People strike a robot's emergency stop through a large paddle, often off centre. A guide round the button must take the tilt, so that the plunger only slides.
- Seat: a 4 mm steel flange with a 22.3 mm hole. The button's M22 neck has 14 mm of thread and a 4 mm nut.
- The button's key lug is 3 mm wide and reaches 12.7 mm from the axis.
- Button collar in front of the flange: 29 mm diameter, 8 mm high.
- The paddle's nylon sleeve, 41 mm outside, surrounds the guide. It starts 5 mm from the flange and travels 4 mm inward. Its closed end is 38.5 mm from the flange at rest.
- Blow: take 100 N at 58 mm off the axis.
- Must never jam; no lubrication. 300 a year.

Jamming is the danger, so I want a long, slippery bearing. PTFE-filled acetal runs dry against nylon, and at this number the piece is simply turned from rod.

It is a cup clamped under the button. The 2 mm floor and the 4 mm flange use 6 mm of the neck's thread, and the nut takes 4 more of the 14. A notch 3.2 mm wide in the floor lets the lug key button and guide together. The 30 mm bore clears the collar by 0.5 mm all round.

A 3 mm wall makes the outside 36 mm, which leaves the sleeve more than 2 mm of wall. The length is 34 mm, half a millimetre short of the sleeve's end when the paddle is in. At rest the sleeve overlaps the guide by 29 mm, so a blow of 100 N × 58 mm becomes a pair of 200 N side forces. At a friction of 0.2, which plain acetal can reach when dry on nylon, they hold back 2 × 0.2 × 200 = 80 N and leave the button only 20 N; at 0.25 the paddle jams. That is too near for an emergency stop, so the rod is PTFE-filled: at a friction of about 0.14 the drag falls to 56 N and 44 N reaches the button, whose own push force must lie below that. Both ends have a 0.4 mm lead-in.

The part in CadQuery (millimetres):

```python
"""Stop guide, turned from PTFE-filled acetal. Clamped under the stop button, whose lug keys it; the paddle's sleeve runs on it."""

import cadquery as cq

GUIDE_D, GUIDE_BORE, GUIDE_L, GUIDE_FLOOR = 36, 30, 34, 2
BUTTON_HOLE, BUTTON_NOTCH_W, BUTTON_NOTCH_TO = 22.3, 3.2, 13  # IEC 60947-5-1 mounting hole with its key notch

EDGE = 0.4


def turned():
    """The stepped guide with a lead-in at both ends, outside and in the bore."""
    return (
        cq.Workplane("XY")
        .circle(GUIDE_D / 2)
        .extrude(GUIDE_L)
        .faces(">Z")
        .workplane()
        .cboreHole(BUTTON_HOLE, GUIDE_BORE, GUIDE_L - GUIDE_FLOOR)
        .faces("<Z or >Z")
        .edges()
        .chamfer(EDGE)
    )


def keyway(width, reach):
    """From the axis of a turned piece toward +x."""
    return cq.Workplane("XY").box(reach, width, GUIDE_L, centered=(False, True, False))


guide = turned().cut(keyway(BUTTON_NOTCH_W, BUTTON_NOTCH_TO))

result = guide
```
